Each of a machine's two handlebars, a steel tube of 25.4 mm diameter, rises upright from this part, which fastens it to the flat top of a crosswise beam 80 mm wide fore and aft, with 6 mm corner radii. Measured from the tube's centre, the beam ends 18 mm outboard, and two M10 bolts with heads on top stand 34 mm inboard, 22 mm in front and 22 mm behind. The operator's push on the grip bends the tube fore and aft with 155 N m at this joint, in rain and mud, and the shop makes 200 a year.

A flat plate does the job: 72 × 66 × 8 mm, laser-cut from S235 with two 11 mm holes, then welded to the tube. It ends flush with the beam outboard and reaches 48 mm inboard, past the bolts.

Under 155 N m the plate tips about the front or rear end of the beam's flat. The far bolt is 56 mm from there, so one bolt holds at most 155 / 0.056 = 2.8 kN, which is light for M10. That force acts 28 mm from the tube's wall and bends the plate. At 5 mm thickness the stress would be 2.6 times as high, so I stay at 8 mm.

The bolt heads stand about 19 mm clear of the tube, enough for the weld and a socket. The corners are rounded to 6 mm.

The part in build123d (millimetres):

```python
"""Handlebar foot."""

import math
from build123d import *

CLEAR = {3: 3.4, 4: 4.5, 5: 5.5, 6: 6.6, 8: 9, 10: 11, 12: 13.5}  # ISO 273 medium
BAR_Y = 232
BAR_FOOT_X = -650
BAR_BOLTS = [(BAR_FOOT_X + x, BAR_Y - 34) for x in (-22, 22)]
BAR_FOOT_T = 8


def rounded(points, radii, closed):
    """A wire through the points, each corner rounded by its radius."""
    points, runs = [Vector(*p) for p in points], []
    for k, (p, r) in enumerate(zip(points, radii)):
        if not r or not closed and k in (0, len(points) - 1):
            runs.append((p, None, p))
            continue
        a, b = (points[k - 1] - p).normalized(), (points[(k + 1) % len(points)] - p).normalized()
        half = math.radians(a.get_angle(b)) / 2
        runs.append((p + a * r / math.tan(half), p + (a + b).normalized() * (r / math.sin(half) - r), p + b * r / math.tan(half)))
    edges = []
    for k, (start, middle, end) in enumerate(runs):
        if middle is not None:
            edges.append(Edge.make_three_point_arc(start, middle, end))
        onward = runs[(k + 1) % len(runs)][0]
        if (closed or k < len(runs) - 1) and (onward - end).length > 1e-6:
            edges.append(Edge.make_line(end, onward))
    return Wire(edges)


def outline(*corners, mode=Mode.ADD):
    """Sketch: a polygon of (x, y) or (x, y, radius)."""
    face = Face(rounded([c[:2] for c in corners], [c[2] if len(c) > 2 else 0 for c in corners], True))
    add(face if face.normal_at().Z > 0 else -face, mode=mode)


def oblong(x0, x1, y0, y1, r=0, mode=Mode.ADD):
    outline((x0, y0, r), (x1, y0, r), (x1, y1, r), (x0, y1, r), mode=mode)


def discs(d, *centres, mode=Mode.ADD):
    with Locations(*centres):
        Circle(d / 2, mode=mode)


def holes(d, *centres):
    discs(d, *centres, mode=Mode.SUBTRACT)


with BuildPart() as p:
    with BuildSketch():
        oblong(-36, 36, -48, 18, 6)
        holes(CLEAR[10], *[(x - BAR_FOOT_X, y - BAR_Y) for x, y in BAR_BOLTS])
    extrude(amount=BAR_FOOT_T)

result = p.part
```
